A bolt-together toy truck has a straight member along each side that ties its rear wheel, motor box and front axle together. Measured forwards from the rear wheel's axis, an 8.5 mm threaded pin passes through it at 0, an 8.5 mm bolt at 60 mm and a turning 8 mm axle at 120 mm, all on one line. The kit's 30 mm grid also wants free 9 mm holes at 30 and 90 mm. The neighbours leave room for 2.5 to 5 mm of thickness at the pin and the bolt. When a child leans on the truck, the pin's 13.5 mm square flange presses on the outer face with about 260 N along one edge. The part is used indoors, is handled by children and must work either way round; 200,000 are needed a year.

Five 9 mm holes at 30 mm serve the pin, bolt and axle, and leave the two spare ones. The axle has 0.5 mm of room all round, so it doesn't rub when centred. At 200,000 a year the beam is moulded in ABS, in two plates that part at mid-thickness.

It is 3 mm thick and 20 mm wide, which leaves 5.5 mm of material on each side of a hole. Half of the pin's flange covers about 50 mm² around its hole, so 260 N presses with some 5 MPa, far below ABS's yield of about 45 MPa.

The ends are round about the last holes, and the edges have a 0.7 mm radius for small hands. Between holes there is one through slot with a 1 mm deep pocket on each side of it. The pockets are on both faces, so either face can look outwards.

The model, in build123d:

```python
"""Side beam."""

import math
from build123d import *

PITCH = 30
HOLE_D = 9
WIDTH = 20  # of the beam
WALL = 3  # the beam's thickness
EDGE_R, MOUTH_R = 0.7, 0.5  # outer edges; mouths of holes and slots
DRAFT = 0.6
RING_D, RING_W, RING_DEPTH = 17.6, 0.6, 0.2  # the line round each hole
SLOT_L, SLOT_W, SLOT_STEP, POCKET_DEPTH = 11, 4.4, 6.2, 1


def prism(outline, z0, z1, mode=Mode.ADD, draft=0, plane=Plane.XY):
    """The outline, extruded from height z0 to z1 of a plane. With draft it narrows toward z1."""
    way = plane.z_dir * math.copysign(1, z1 - z0)
    faces = [face if face.normal_at().dot(way) > 0 else -face for face in (plane.offset(z0) * outline).faces()]
    return extrude(faces, amount=abs(z1 - z0), dir=way, taper=draft, mode=mode)


def post(d, x, y, z0, z1, mode=Mode.ADD, draft=DRAFT, plane=Plane.XY):
    """A round boss or cored hole, d across at z0, that narrows toward z1."""
    start = Plane(plane.from_local_coords((x, y, z0)), x_dir=plane.x_dir, z_dir=plane.z_dir * math.copysign(1, z1 - z0))
    length = abs(z1 - z0)
    solid = Solid.make_cone(d / 2, d / 2 - length * math.tan(math.radians(draft)), length, start) if draft else Solid.make_cylinder(d / 2, length, start)
    return solid if mode == Mode.PRIVATE else add(solid, mode=mode)


def ring_lines(places, height, plane=Plane.XY):
    """The line round each hole of a face that looks up (height over 0) or down."""
    with BuildSketch(mode=Mode.PRIVATE) as rings:
        with Locations(*places):
            Circle(RING_D / 2)
            Circle(RING_D / 2 - RING_W, mode=Mode.SUBTRACT)
    prism(rings.sketch, height, height + (-RING_DEPTH if height > 0 else RING_DEPTH), Mode.SUBTRACT, plane=plane)


def pierce(part, places, slots, thickness):
    """Bolt holes and slots with rounded mouths, and the line round each hole."""
    for x, y in places:
        post(HOLE_D, x, y, 0, thickness, Mode.SUBTRACT, draft=0)
    prism(slots, 0, thickness, Mode.SUBTRACT)
    levels = part.faces().filter_by(Plane.XY).sort_by(Axis.Z)
    fillet([edge for face in (levels[0], levels[-1]) for wire in face.inner_wires() for edge in wire.edges()], MOUTH_R)
    for height in (0, thickness):
        ring_lines(places, height)


holes = 5
pockets = True

with BuildPart() as part:
    with BuildSketch():
        with Locations(((holes - 1) * PITCH / 2, 0)):
            SlotCenterToCenter((holes - 1) * PITCH, WIDTH)
    extrude(amount=WALL)
    fillet(part.edges().filter_by(Plane.XY), EDGE_R)
    between = [(k + 0.5) * PITCH for k in range(holes - 1)]
    if pockets:
        with BuildSketch(Plane.XY, Plane.XY.offset(WALL - POCKET_DEPTH)):
            with Locations(*[(x, side * SLOT_STEP) for x in between for side in (-1, 1)]):
                SlotOverall(SLOT_L, SLOT_W)
        extrude(amount=POCKET_DEPTH, mode=Mode.SUBTRACT)
    with BuildSketch(mode=Mode.PRIVATE) as slots:
        with Locations(*[(x, 0) for x in between]):
            SlotOverall(SLOT_L, SLOT_W)
    pierce(part, [(k * PITCH, 0) for k in range(holes)], slots.sketch, WALL)

result = part.part
```
